The wearer of a prosthetic hand changes grips by pressing a spot on its back, and a piece is needed between finger and switch. The hand's shell is 1.5 mm thick and gently domed. It has an oval window, 26.4 x 13.4 mm. Below the window's middle a small switch on a circuit board lies about 6 mm under the outer skin and needs roughly 3.5 N. The switch must not be held down at rest.

The piece should lie flush, be found by touch and keep sweat and rain out of the window. It must work with a gloved finger of the other hand, and survive knocks without breaking the switch. 400 a year.

One piece of soft rubber can be button, hinge and seal at once, so I press it in NBR, parted through its flange. A hard button would need a guide, a spring and a separate seal.

The crown is an oval of 26 x 13 mm, 0.2 mm smaller than the window all round, and follows the shell's dome to lie flush. A flange 1.2 mm wider than the crown all round and 0.8 mm thick lies behind the shell and is bonded there. This holds the button and closes the window.

In the middle a tapered stem, 3 mm across at its end, reaches down to 0.25 mm above the switch. That gap keeps the switch free at rest and takes up small errors in height. The crown dishes under the finger until the stem touches.

A groove 12 mm long, 1 mm wide and 0.3 mm deep marks the middle by touch. How the press feels depends on the rubber's hardness and must be tried.

The part in CadQuery (millimetres):

```python
"""Back button. Flush with the shell; its flange is bonded under the window and its stem rests over the switch.
Drawn in its place in the hand: origin on the wrist face, X to the fingertips, Z out of the palm. So the crown faces -Z, and the window's middle is at X = 18, Y = 0."""

import math
import cadquery as cq

KNUCKLES = [(89, 30, 1), (93, 10, -1), (91, -10, -1), (85, -30, 2)]  # index, middle, ring, little
MODULE = 0.6
TEETH = 20
WORM_PITCH_D = 7
WORM_Z = -(WORM_PITCH_D + MODULE * TEETH) / 2
HAND_ROWS = [(2, -24.5, 24.5, -24.5, 24.5, (2, 2), 0), (11, -34, 29, -25, 24, (2.3, 2.2), 0), (24, -40, 35, -26, 24, (2.5, 2.5), 0),
             (40, -40.5, 38.5, -26, 20, (2.5, 2.7), 0), (58, -40, 39.5, -24, 16, (3.4, 2.9), 0), (74, -39.5, 39.5, -21, 12.5, (3.9, 3.1), 0),
             (88, -39, 39, -17.5, 10, (4.5, 3.2), 0), (104, -38.5, 38.5, -12, 4, (4.5, 3.2), 0)]
SHELL_WALL = 1.5
RIDGE_R = 7.6
WEB_BACK = 4
SCALLOP_WIDTH, SCALLOP_LENGTH, SCALLOP_FLOOR, SCALLOP_DEPTH = 18, 14, 8.5, 12
BUTTON_X = 18
BUTTON_SIZE = (26, 13)
BUTTON_FLANGE = 1.2
BUTTON_DASH = (1, 12)
LINE_DEPTH = 0.3
BOARD_Z = -17
BOARD_THICK = 1
SWITCH_X, SWITCH_HEIGHT, KEY_GAP = BUTTON_X, 1.5, 0.25


def even(rows, count=20):
    """Rows at even steps, on curves that pass through the given ones and never overshoot them: a loft through uneven sections bulges."""
    flat = [(*r[:5], *r[5], r[6]) for r in rows]
    steps = [math.hypot(b[0] - a[0], max(abs(v - u) for u, v in zip(a[1:5], b[1:5]))) for a, b in zip(flat, flat[1:])]
    rates = [[(v - u) / h for u, v in zip(a, b)] for a, b, h in zip(flat, flat[1:], steps)]
    slopes = [rates[0], *([2 * p * q / (p + q) if p * q > 0 else 0 for p, q in zip(a, b)] for a, b in zip(rates, rates[1:])), rates[-1]]
    out = []
    for i in range(count):
        s, k = i * sum(steps) / (count - 1), 0
        while k < len(steps) - 1 and s > steps[k]:
            s, k = s - steps[k], k + 1
        t, h = s / steps[k], steps[k]
        r = [(1 + 2 * t) * (1 - t) ** 2 * a + t * (1 - t) ** 2 * h * p + t * t * (3 - 2 * t) * b + t * t * (t - 1) * h * q for a, b, p, q in zip(flat[k], flat[k + 1], slopes[k], slopes[k + 1])]
        out.append((*r[:5], (r[5], r[6]), r[7]))
    return out


def laid(rows, wall, past, count=20):
    """Even rows, or with a wall the rows inside it, run past both ends."""
    if wall:
        slope = lambda k, i: (rows[min(k + 1, len(rows) - 1)][i] - rows[max(k - 1, 0)][i]) / (rows[min(k + 1, len(rows) - 1)][0] - rows[max(k - 1, 0)][0])
        inner = [(r[0], *(r[i] + wall * math.hypot(1, slope(k, i)) * (1 if i % 2 else -1) for i in range(1, 5)), *r[5:]) for k, r in enumerate(rows)]
        first, last = inner[0], inner[-1]
        return even([(first[0] - past, *first[1:]), *inner[1:-1], (last[0] + past, *last[1:])], count)
    return even(rows, count)


def soft_max(a, b, blend):
    """The greater of two heights, with the crease between them rounded."""
    return max(a, b) + max(blend - abs(a - b), 0) ** 2 / (4 * blend)


def spaced(line, count):
    """Points at even steps along a polyline, without its last."""
    run = [0]
    for a, b in zip(line, line[1:]):
        run.append(run[-1] + (b - a).Length)
    out, i = [], 0
    for k in range(count):
        s = run[-1] * k / count
        while run[i + 1] <= s:
            i += 1
        out.append(line[i] + (line[i + 1] - line[i]) * ((s - run[i]) / (run[i + 1] - run[i])))
    return out


WEBS = [(min(a[0], b[0]) - WEB_BACK + 2, (a[1] + b[1]) / 2) for a, b in zip(KNUCKLES, KNUCKLES[1:])]


def back_height(row, y, wall):
    """The back of the hand: a dome, three scallops sunk into it, and a round ridge over each drive."""
    x, y0, y1, z0, _, (_, n), _ = row
    across = min(abs(2 * y - y0 - y1) / (y1 - y0), 1)
    flank = 20 * (1 - across) * (y1 - y0) / 2  # three degrees of draft at the rim
    high = -z0 * (1 - across ** n) ** (1 / n)
    for web_x, web_y in WEBS:
        out = math.hypot((y - web_y) / (SCALLOP_WIDTH / 2 + wall), min(x - web_x, 0) / (SCALLOP_LENGTH + wall))
        high = -soft_max(-high, wall - SCALLOP_FLOOR - SCALLOP_DEPTH * out ** 2, 2.5)
    for knuckle_x, knuckle_y, knuckle_z in KNUCKLES:
        r, off = RIDGE_R - wall, abs(y - knuckle_y)
        crown = math.sqrt(r * r - min(off, 0.98 * r) ** 2) - 5 * max(off - 0.98 * r, 0)
        high = soft_max(high, crown - knuckle_z - WORM_Z - max(knuckle_x - 30 - x, 0) ** 2 / 40, 1.5)
    return min(high, flank)


def back_body(wall=0.0):
    """The back half of the hand, or with a wall the room in it."""
    wires, skirt = [], 1 + wall
    for row in even(laid(HAND_ROWS, wall, 1), 52):
        x, y0, y1 = row[:3]
        stops = sorted([y0, y1, *(k[1] * (y1 - y0) / 78 if x < 20 else k[1] for k in KNUCKLES)])
        points = []
        for a, b, count in zip(stops, stops[1:], (7, 14, 14, 14, 7)):
            ys = [a + (b - a) * (1 - math.cos(k * math.pi / 80)) / 2 for k in range(81)]
            points += spaced([cq.Vector(x, y, -back_height(row, y, wall)) for y in ys], count)
        points = [cq.Vector(x, y0 - skirt / 20, skirt), *points[1:], cq.Vector(x, y1 + skirt / 20, skirt)]
        spline = cq.Edge.makeSpline(points, parameters=list(range(len(points))))
        wires.append(cq.Wire.assembleEdges([spline, cq.Edge.makeLine(points[-1], points[0])]))
    return cq.Solid.makeLoft(wires)


def oval(size, start, end, radius):
    """A rounded rectangle about the window's middle, drawn out between two heights."""
    return (
        cq.Workplane("XY", origin=(BUTTON_X, 0, start))
        .rect(*size)
        .extrude(end - start)
        .edges("|Z")
        .fillet(radius)
    )


def button_prism(grow):
    width, length = BUTTON_SIZE[1] + 2 * grow, BUTTON_SIZE[0] + 2 * grow
    return oval((width, length), -30, -10, width / 2 - 1)


crown = button_prism(0).intersect(cq.Workplane(obj=back_body()))
flange = button_prism(BUTTON_FLANGE).intersect(cq.Workplane(obj=back_body(SHELL_WALL)))
dash = oval(BUTTON_DASH, -30, -10, 0.4).cut(cq.Workplane(obj=back_body(LINE_DEPTH)))
stem_z = BOARD_Z - BOARD_THICK - SWITCH_HEIGHT - KEY_GAP
stem = cq.Workplane(obj=cq.Solid.makeCone(1.5, 2, 5, cq.Vector(SWITCH_X, 0, stem_z), cq.Vector(0, 0, -1)))

result = (
    crown.union(flange)
    .cut(cq.Workplane(obj=back_body(SHELL_WALL + 0.8)))
    .cut(dash)
    .union(stem)
)
```
